- Bottom fitting of a glue valve: it keeps the valve's seat in, takes the needle adapter, and stands in the bracket that holds the head. Heights from the valve body's lower face, up positive.
- Valve body: M10 x 1 thread, 8 deep. The seat, 6.5 high and 7.95 across, goes against a stop at 13.05 and must keep a little play. A 3 x 1.5 O-ring seals under it.
- Bracket plate: bore 14.2, from 0 down to -7.94, with a thumb screw from the front.
- Needle adapter from below: M6 stud 8 long, collar 12 across, sealed by a 5 x 1.5 O-ring.
- Silicone at 5 bar passes through. The fitting is taken out with a spanner for cleaning and put back at 4 N m.
- 500 a year.

Every surface but the spanner flats is round about one axis, so I turn it from 6061-T6 bar, mill the flats and anodise it.

The stud is 6.5 long. With the seat's 6.5 that makes 13.0 under a stop at 13.05, so the shoulder tightens on the body and the seat keeps 0.05 of play. At 4 N m the pull is about 4 / (0.2 x 0.01) = 2,000 N. All of it passes through the thread relief, 8.6 across with a 2 mm bore: 55 mm², so 36 MPa.

The 14 mm body is 9 long. It fills the bracket's bore with 0.2 of play and leaves the 12 mm hexagon free below the plate for a spanner.

Both ends have an O-ring pocket 1.15 deep, 6.1 across above and 8.5 below, so the lower cord of 1.5 is squeezed by 0.35. The upper one bears on the seat, whose 0.05 of play adds to the pocket's depth: it is squeezed by 0.30 with the seat against its stop, still 20% of the cord, and by 0.35 with the seat down on the stud. The M6 thread is 10 deep for the 8 mm stud.

The part in CadQuery (millimetres):

```python
"""Outlet. Its shoulder tightens on the valve body, at 4 N m."""

import math
import cadquery as cq

PITCH = {6: 1}
ADAPTER_POCKET = 8.5
OUTLET_POCKET = 6.1
STUD_RELIEF = (1.4, 1.6)  # off the diameter, and wide
OUTLET_BORE = 2
RING_POCKET = 1.15
OUTLET_D, OUTLET_AF, OUTLET_L, OUTLET_HEX, OUTLET_THREAD = 14, 12, 17, 8, 6.5
ADAPTER_STUD = 8

under, wide = STUD_RELIEF

# The shoulder and the threaded stud, from its relief at the shoulder to its chamfered end
outlet = (
    cq.Workplane("XZ")
    .polyline([
        (0, OUTLET_HEX - OUTLET_L),
        (OUTLET_D / 2, OUTLET_HEX - OUTLET_L),
        (OUTLET_D / 2, 0),
        ((10 - under) / 2, 0),
        ((10 - under) / 2, wide),
        (10 / 2, wide),
        (10 / 2, OUTLET_THREAD - 0.6),
        ((10 - 1.2) / 2, OUTLET_THREAD),
        (0, OUTLET_THREAD),
    ])
    .close()
    .revolve(360, (0, 0), (0, 1))
)

hexagon = (
    cq.Workplane("XY", origin=(0, 0, -OUTLET_L))
    .polygon(6, OUTLET_AF / math.cos(math.pi / 6))
    .extrude(OUTLET_HEX)
)
outlet = outlet.union(hexagon)

# Blind thread, drilled three pitches deeper
outlet = (
    outlet.faces("<Z").workplane()
    .hole(6 - PITCH[6], ADAPTER_STUD + 2 + 3 * PITCH[6])
    .faces("<Z").workplane()
    .cboreHole(6, ADAPTER_POCKET, RING_POCKET, ADAPTER_STUD + 2)
)

outlet = outlet.faces(">Z").workplane().cboreHole(OUTLET_BORE, OUTLET_POCKET, RING_POCKET)

result = outlet
```
